Please design the shaft end that carries a vacuum pump's 198 mm rotor on its pulley side. Measure z outward from the rotor's end face.

The rotor's end has a recess 136 in diameter and 18 deep, with six evenly spaced M10 threads on a 104 circle. A vane slot 16 wide crosses it, midway between threads, and the vanes come within 31 of the axis. The slot parts the rotor into two halves, which only this piece and its fellow at the far end hold together.

Along the shaft sit a 55 mm lip seal (z 3 to 10), a 2 mm ring with a 45 mm bore bearing (z 13 to 45.3), a 45 mm bore sleeve (to z 56) and a pulley hub of 42 mm bore (z 56 to 108) with a 12 × 8 × 50 key. An end washer with three M6 screws on a 28 circle clamps this stack.

Torque is 121 N·m, and 2.2 times that at the motor's peak. Belts pull 1,500 N at z 72. The rotor is also lifted by this end. We need 500 a year.

The piece is a disc with a stepped shaft, turned from C45 bar. The disc fills the rotor's recess. Two slots 16 wide let the vanes run to the rotor's very end, and leave a bridge 60 wide across the middle, which joins the rotor's halves.

Six M10 screws sit in counterbores 12 deep. Four 8 mm dowels take the torque: at the 266 N·m peak each carries 266/(4 × 0.052) = 1.3 kN, or 25 MPa in shear. Their holes are reamed together with the rotor.

The shaft steps from 55 to 45 to 42. The 45 step ends 1 mm short of the pulley hub and the shaft 1 mm short of the hub's end, so the washer clamps the stack and not the shaft. At the thinnest groove, 41.4 across, peak torque gives 19 MPa; the keyway beside it raises that.

The seal's track is hardened, and all seats are ground once the rotor is built, so that they run true with it. An M12 thread in the end takes an eye bolt. A plain mouth would give the rotor no centre to run on for grinding, so a 60° countersink 16 wide opens it. It leaves 3 mm to the M6 threads, and 23 mm of full M12 thread. The rotor needs a centre at its other end too: the designer of this piece's fellow there is asked for one of 60°, 8.5 wide.

The model, in FreeCAD:

```python
"""Drive journal. The thread in the middle of its end takes an eye bolt to lift the rotor, and a stud to draw the pulley on."""

from math import cos, radians, sin

import FreeCAD as App
import Part
from FreeCAD import Vector

FLANGE_X = 230
END_GAP = 0.06
DOWEL_D = 8
SHAFT_TAP = (12, 28)
CENTRE_D = 16  # at the mouth of that thread; the rotor runs on it for grinding
WASHER_TAP = (6, 14)
BEARING_AT = 15  # from FLANGE_X, which lies END_GAP outside the rotor's end face
FRONT_BEARING = (45, 85, 30.2, 59.4)  # 3209, which locates the rotor within 0.02: bore, outside, width, inner ring
SETTING_RING = (45.3, 54, 2)  # bore, outside, thickness
LIP_BORE = 55
LEAD_IN = 1.5
SLOT_W = 16
DISC_D, DISC_T, DISC_BRIDGE = 136, 18, 30
DISC_PCD = 104
DISC_SEAT = 12
DISC_SCREW_ANGLES, DISC_DOWEL_ANGLES = (30, 90, 150), (60, 120)
PULLEY_SHAFT_D = 42
BEARING_FIT = 0.01
DISC_FIT = 0.03
KEY_W = 12
KEY_SEAT = 5
PULLEY_KEY_L = 50
RELIEF_W, RELIEF = 2.5, 0.3  # at ground shoulders, DIN 509
PULLEY_HUB_X = 286
PULLEY_HUB_L = 52
PULLEY_SCREW_PCD = 28
PITCH = {4: 0.7, 5: 0.8, 6: 1, 8: 1.25, 10: 1.5, 12: 1.75}
CLEARANCE, COUNTERBORE = {5: 5.5, 6: 6.6, 8: 9, 10: 11}, {6: 11, 8: 15, 10: 18}  # ISO 273, DIN 974


def polar(r, angle):
    return r * cos(radians(angle)), r * sin(radians(angle))


def circle_of(d, count, start=0):
    return [polar(d / 2, start + k * 360 / count) for k in range(count)]


PULLEY_SCREWS = circle_of(PULLEY_SCREW_PCD, 3, -90)
DISC_SCREWS = [polar(DISC_PCD / 2, a + half) for half in (0, 180) for a in DISC_SCREW_ANGLES]
DISC_DOWELS = [polar(DISC_PCD / 2, a + half) for half in (0, 180) for a in DISC_DOWEL_ANGLES]
FRONT_DISC_X = FLANGE_X - END_GAP
SHAFT_END_X = PULLEY_HUB_X + PULLEY_HUB_L - 1
PULLEY_KEY_X = SHAFT_END_X - PULLEY_KEY_L / 2
DRIVE_STEPS = [(d, x - FRONT_DISC_X) for d, x in ((LIP_BORE, FLANGE_X + BEARING_AT - SETTING_RING[2]), (FRONT_BEARING[0] + BEARING_FIT, PULLEY_HUB_X - 1),
                                                  (PULLEY_SHAFT_D + BEARING_FIT, SHAFT_END_X))]
PULLEY_KEY = (PULLEY_SHAFT_D, KEY_W, PULLEY_KEY_L + KEY_W, PULLEY_KEY_X + KEY_W / 2 - FRONT_DISC_X)  # it runs out at the shaft's end


def rods(d, z0, z1, at=((0, 0),)):
    return [Part.makeCylinder(d / 2, z1 - z0, Vector(x, y, z0)) for x, y in at]


def tap_drill(d):
    return round(d - PITCH[d] + 0.001, 1)


def tap(d, depth, z, at=((0, 0),)):
    """Blind tapped holes from the height z, drilled three pitches deeper than the thread."""
    return rods(d, z - depth, z, at) + rods(tap_drill(d), z - depth - 3 * PITCH[d], z, at)


def centre(d, z):
    """A countersink of 60 degrees, d wide at the height z."""
    depth = d * cos(radians(30))  # to the cone's point
    return Part.makeCone(0, d / 2, depth, Vector(0, 0, z - depth))


def key_seat(shaft_d, width, length, z):
    """A shaft's seat for a parallel key to DIN 6885, toward +Y."""
    r, y = width / 2, shaft_d / 2 - KEY_SEAT
    z0, z1 = z - length / 2 + r, z + length / 2 - r
    a, b, c, d = Vector(-r, y, z0), Vector(r, y, z0), Vector(r, y, z1), Vector(-r, y, z1)
    edges = [
        Part.Arc(a, Vector(0, y, z0 - r), b).toShape(),
        Part.LineSegment(b, c).toShape(),
        Part.Arc(c, Vector(0, y, z1 + r), d).toShape(),
        Part.LineSegment(d, a).toShape(),
    ]
    return Part.Face(Part.Wire(edges)).extrude(Vector(0, KEY_SEAT + BEARING_FIT, 0))


def journal(steps):
    """A disc that is let into the rotor's end, with its shaft along +z: steps of (diameter, end)."""
    profile, z = [(0, -DISC_T), (DISC_D / 2 - 1, -DISC_T), ((DISC_D - DISC_FIT) / 2, 1 - DISC_T), ((DISC_D - DISC_FIT) / 2, 0)], 0
    for d, end in steps:
        profile += [(d / 2 - RELIEF, z), (d / 2 - RELIEF, z + RELIEF_W), (d / 2, z + RELIEF_W), (d / 2, end - LEAD_IN), (d / 2 - 0.5, end)]
        z = end
    profile += [(0, z), profile[0]]
    face = Part.Face(Part.makePolygon([Vector(r, 0, h) for r, h in profile]))
    shaft = face.revolve(Vector(0, 0, 0), Vector(0, 0, 1), 360)
    for x in (-DISC_D, DISC_BRIDGE):
        shaft = shaft.cut(Part.makeBox(DISC_D - DISC_BRIDGE, SLOT_W, DISC_T, Vector(x, -SLOT_W / 2, -DISC_T)))
    shaft = shaft.cut(rods(CLEARANCE[10], -DISC_T, 0, DISC_SCREWS))
    shaft = shaft.cut(rods(COUNTERBORE[10], -DISC_SEAT, 0, DISC_SCREWS))
    return shaft.cut(rods(DOWEL_D, -DISC_T, 0, DISC_DOWELS))


shaft = journal(DRIVE_STEPS)
shaft = shaft.cut(key_seat(*PULLEY_KEY))
shaft = shaft.cut(tap(*SHAFT_TAP, SHAFT_END_X - FRONT_DISC_X))
shaft = shaft.cut(centre(CENTRE_D, SHAFT_END_X - FRONT_DISC_X))
shaft = shaft.cut(tap(*WASHER_TAP, SHAFT_END_X - FRONT_DISC_X, PULLEY_SCREWS))

result = shaft.removeSplitter()
Part.show(result)
```
